The robot on a floor track stands on a plate above the rail covers, while the carriage's deck runs below them. Two of these parts join plate and deck through the gap between the covers.

Datum: the deck's top, the robot's axis, and the part's own line, which runs along the track 172 mm from the track's middle.
- The covers' top is 17 mm above the deck. The plate should clear it by at least 10 mm, and the robot should stand as low as that allows.
- The cover's inner edge is 63 mm outward of the part's line; keep 15 mm clear of it.
- The robot plate is 520 mm long along the track.
- M12 screws from the plate into the deck at ±200 along and ±33 across, and a 10 mm dowel in the middle.
- The robot's 12 kN m, over two parts 344 mm apart, gives 35 kN up or down on each.
- Production: 160 a year.

Height comes first: 17 + 10 = 27 mm is the least, and 30 mm gives 13 mm of clearance while the robot stays low.

The part is a plain S235 flat bar, 520 mm long so that it supports the plate over its full length. It is 90 mm wide. That leaves 18 mm to the cover's edge and 5 mm of steel outside the 13.5 mm screw holes.

Under lift, the four M12 screws share 35 kN, about 9 kN each. Under pressure the bar's area makes the stress negligible. What counts is that both spacers are equally high, since a difference would twist the robot plate. So the bar is sawn and then faced on both sides.

The 10 mm hole in the middle is reamed for the dowel, which locates the plate. The outer edges of both faces are broken by 0.5 mm so that no burr lifts the joint. A burr from drilling would lift it just as well, so the five holes are broken by 0.5 mm on both faces too.

The part in CadQuery (millimetres):

```python
"""Spacer. Lifts the robot plate over the covers."""

import cadquery as cq

EDGE_BREAK = 0.5
PLATE_L = 520
SPACER_W = 90
SPACER_T = 30
PLATE_PITCH = (400, 66)
PLATE_PIN_D = 10
SPACER_HOLES = [(a * PLATE_PITCH[0] / 2, b * PLATE_PITCH[1] / 2) for a in (-1, 1) for b in (-1, 1)]
CLEAR = {4: 4.5, 5: 5.5, 6: 6.6, 8: 9, 10: 11, 12: 13.5, 16: 17.5}

result = (
    cq.Workplane("XY")
    .box(PLATE_L, SPACER_W, SPACER_T, centered=(True, True, False))
    .faces(">Z")
    .workplane(origin=(0, 0, 0))
    .pushPoints(SPACER_HOLES)
    .hole(CLEAR[12])
    .faces(">Z")
    .workplane(origin=(0, 0, 0))
    .hole(PLATE_PIN_D)
    .faces("<Z or >Z")
    .edges()
    .chamfer(EDGE_BREAK)  # the holes' too: a burr would lift the joint
)
```
